- Holds three motor wires, each 2.4 mm thick, side by side against the underside of a drone's arm.
- The arm is a flat aluminium bar, 30 × 6 mm, with square edges. Each arm has two sleeves. At the outer one, the bar's underside has a hollow in its middle, 22 mm wide and 4.5 mm deep, which runs on past both ends of the sleeve. Measured from its centre line, the wires may lie up to 10.5 mm to one side.
- It goes on from the arm's end, and first has to pass over the wires' plug, 17 × 7.5 mm.
- It must stay where it is put under vibration and propeller wash, without tools or adhesive.
- Outdoors, -10 to 35 °C.
- Each aircraft has eight, which makes 1,600 a year.

An elastic band does this without a fastener, so I mould it in TPU; 1,600 a year carries a simple mould. Two halves form the outside, and a side core forms the way through.

The opening is 0.2 mm smaller than the bar on every side, so the sleeve is stretched and grips. Under the bar it has a belly 2.5 mm deep, which holds one layer of 2.4 mm wires where the underside is flat, and 22 mm wide, which takes them off centre. Bar space and belly together are 8.3 mm high, so the 7.5 mm plug passes.

At the four outer places, belly and hollow together are 2.5 + 4.5 = 7 mm high, so the wires can't hang down, but they can lift by 4.6 mm and cross. The sleeve can't fill the hollow itself, because the plug needs 7.5 of the opening's 8.3 mm. I therefore ask the arm's designer to leave a rib standing across the hollow at the middle of the sleeve's place, 6 mm wide, 22 mm long and flush with the underside. It adds less than 2 g to an arm. Under the rib the wires have only the belly's 2.5 mm and lie in one layer, so all eight sleeves can be alike. Without it, the four outer ones don't hold the wires against the arm.

The sleeve is 22 mm long. Its wall is only about 1 mm, so that it stretches by hand, and six ribs, 0.6 mm high, run round it for the fingers to push on.

The part in CadQuery (millimetres):

```python
"""Sleeve."""

import math
import cadquery as cq

ARM_W = 30
ARM_T = 6
SLEEVE_L = 22
SLEEVE_WALL, SLEEVE_RIBS, SLEEVE_RIB_H = 0.9, 6, 0.6
SLEEVE_GRIP, SLEEVE_BELLY_W, SLEEVE_BELLY = 0.2, 22, 2.5


def sleeve_room():
    """Across the arm: the room for it and, under it, for the three wires."""
    half, top, belly = ARM_W / 2 - SLEEVE_GRIP, ARM_T / 2 - SLEEVE_GRIP, SLEEVE_BELLY_W / 2
    low = -ARM_T / 2 - SLEEVE_BELLY
    return (
        cq.Workplane("YZ")
        .polyline([(-half, top), (-half, -top), (1.5 - half, -top), (-belly, low), (belly, low), (half - 1.5, -top), (half, -top), (half, top)])
        .close()
    )


def sleeve_body():
    """The outside: a ribbed band led round the room."""
    half, top, belly = ARM_W / 2, ARM_T / 2, SLEEVE_BELLY_W / 2
    low, count = -top - SLEEVE_BELLY, 2 * SLEEVE_RIBS
    core = (
        cq.Workplane("YZ")
        .polyline([(-half, top), (-half, -top), (-belly, low), (belly, low), (half, -top), (half, top)])
        .close()
        .offset2D(SLEEVE_WALL / 2)
    )
    path = core.val()
    start = cq.Plane(origin=path.positionAt(0), xDir=(1, 0, 0), normal=path.tangentAt(0))
    out = math.copysign(1, start.yDir.dot(start.origin))
    wave = [(SLEEVE_L * (k / count - 0.5), out * (SLEEVE_WALL / 2 + SLEEVE_RIB_H * (k % 2))) for k in range(count + 1)]
    band = (
        cq.Workplane(start)
        .spline(wave, tangents=[(1, 0), (1, 0)])
        .lineTo(SLEEVE_L / 2, -0.2 * out)
        .lineTo(-SLEEVE_L / 2, -0.2 * out)
        .close()
        .sweep(path, transition="transformed")
    )
    return band.union(core.extrude(SLEEVE_L / 2, both=True))


result = sleeve_body().cut(sleeve_room().extrude(SLEEVE_L, both=True))
```
